Current at 30 A leaves a breaker's bimetal through a conductor that also supports it and sets its latch. Positions are (depth behind the front shoulder, height above the load end). The bimetal, 6.5 mm wide, starts at depth 5.2 with its underside at height 56.6, and needs about 4 mm of flat support. The housing gives a bed 7.3 mm wide at height 47.7, from depth 10.6 to 37.6, sunk by 1 mm between 14.5 and 33.2. An M3 × 6 screw comes up at depth 23, its head seated at height 44.5; tightening it must tilt the bimetal's rear down by about 0.3 mm at depth 31.5, and the setting must last. A 10 AWG wire arrives behind depth 37.5 at height 41.5. The way down to it from the bed's rear end is a slot 1.7 mm deep and 7.3 mm wide, its front edge bevelled by 1 mm, that must be filled against arc gas. In half of the 600,000 pieces a year, a test leaf touches the front end with a few newtons.

The strap should conduct without adding heat of its own, and yet act as the adjusting spring. Half-hard copper does the first well and the second just well enough. At 7 × 1.52 mm and about 44 mm long it has 0.07 milliohm and makes 0.06 W at 30 A, so the bimetal remains the heater.

It is one strip with three right-angle bends of 1.3 mm inside radius: a foot under the bimetal, a drop to the bed, a straight run along it and a tail down to the wire. The tail fills its slot to within 0.1 mm on each flat side, which keeps arc gas back.

The run bridges the sunken part of the bed, 18.7 mm long. The screw draws it down there, its front end tilts, and the foot takes the bimetal with it. For 0.3 mm at depth 31.5 the front end must tilt by 1°, which takes 0.1 mm at the screw and about 330 MPa in the strip. Half-hard copper yields near 250 MPa, so the strap takes some set, and backing the screw off brings back only part of the tilt. The strap still pulls on the screw, but less as heat relaxes the copper, so the thread must be sealed once it is set.

A 1.52 mm strip alone gives M3 only three turns of thread. A collar drawn 1.3 mm up from the strip brings the thread to 2.8 mm. It is 3.9 mm outside and needs about 8 mm³ of copper, and a 2.75 mm hole for a formed thread yields at most 9 mm³. A collar 4.5 mm outside would need about 13 mm³. The 1.6 mm hole farther back is for the die's pilot.

CAD program (OpenSCAD, mm):

```openscad
// Load strap.

$fn = 96;

THICK = 1.52;
MEDIUM = 1.21;
BIMETAL_Z = 57.2;
STRAP_W = 7;
STRAP_Z = 48.5;
STRAP_TIP = 5.2;
STRAP_FRONT = 11.5;
STRAP_REAR = 36.7;
STRAP_END = 40.5;
CALIBRATE = [23, 44.5];
COLLAR_D = 3.9;  // its copper comes from the hole
COLLAR_H = 1.3;
PILOT_D = 1.6;

function polar(origin, length, angle) = origin + length * [cos(angle), sin(angle)];

function bearing(start, end) = atan2(end[1] - start[1], end[0] - start[0]);

// One edge of a bend at a point of the middle line; side is 1 for left, -1 for right.
function bend(point, before, after, side, t, r) =
    let (turn = (after - before + 540) % 360 - 180)
    turn == 0
        ? [polar(point, side * t / 2, before + 90)]
        : let (
              inward = 90 * sign(turn),
              centre = polar(point, (r + t / 2) / cos(turn / 2), before + turn / 2 + inward),
              radius = turn * side > 0 ? r : r + t,
              steps = ceil($fn * abs(turn) / 360)
          )
          [for (i = [0:steps]) polar(centre, radius, before - inward + turn * i / steps)];

// The section of a strip of thickness t, bent at inner radius r along its middle line.
module bent(points, t, r) {
    last = len(points) - 1;
    ways = [for (i = [0:last - 1]) bearing(points[i], points[i + 1])];
    right = [for (i = [0:last])
        each bend(points[i], ways[max(i - 1, 0)], ways[min(i, last - 1)], -1, t, r)];
    left = [for (i = [0:last])
        each bend(points[i], ways[max(i - 1, 0)], ways[min(i, last - 1)], 1, t, r)];
    polygon(concat(right, [for (i = [len(left) - 1:-1:0]) left[i]]));
}

// A round bar along y.
module disc(x, d, start, end) {
    translate([x, start, 0])
        rotate([-90, 0, 0])
            cylinder(d = d, h = end - start);
}

lap = BIMETAL_Z - (MEDIUM + THICK) / 2;

difference() {
    union() {
        linear_extrude(STRAP_W, center = true)
            bent([[STRAP_TIP, lap], [STRAP_FRONT, lap], [STRAP_FRONT, STRAP_Z],
                  [STRAP_REAR, STRAP_Z], [STRAP_REAR, STRAP_END]], THICK, 1.3);
        disc(CALIBRATE[0], COLLAR_D, STRAP_Z, STRAP_Z + THICK / 2 + COLLAR_H);
    }
    disc(CALIBRATE[0], 3, STRAP_Z - THICK, STRAP_Z + 2 * THICK);  // M3
    disc(STRAP_REAR - 5.5, PILOT_D, STRAP_Z - THICK, STRAP_Z + THICK);
}
```
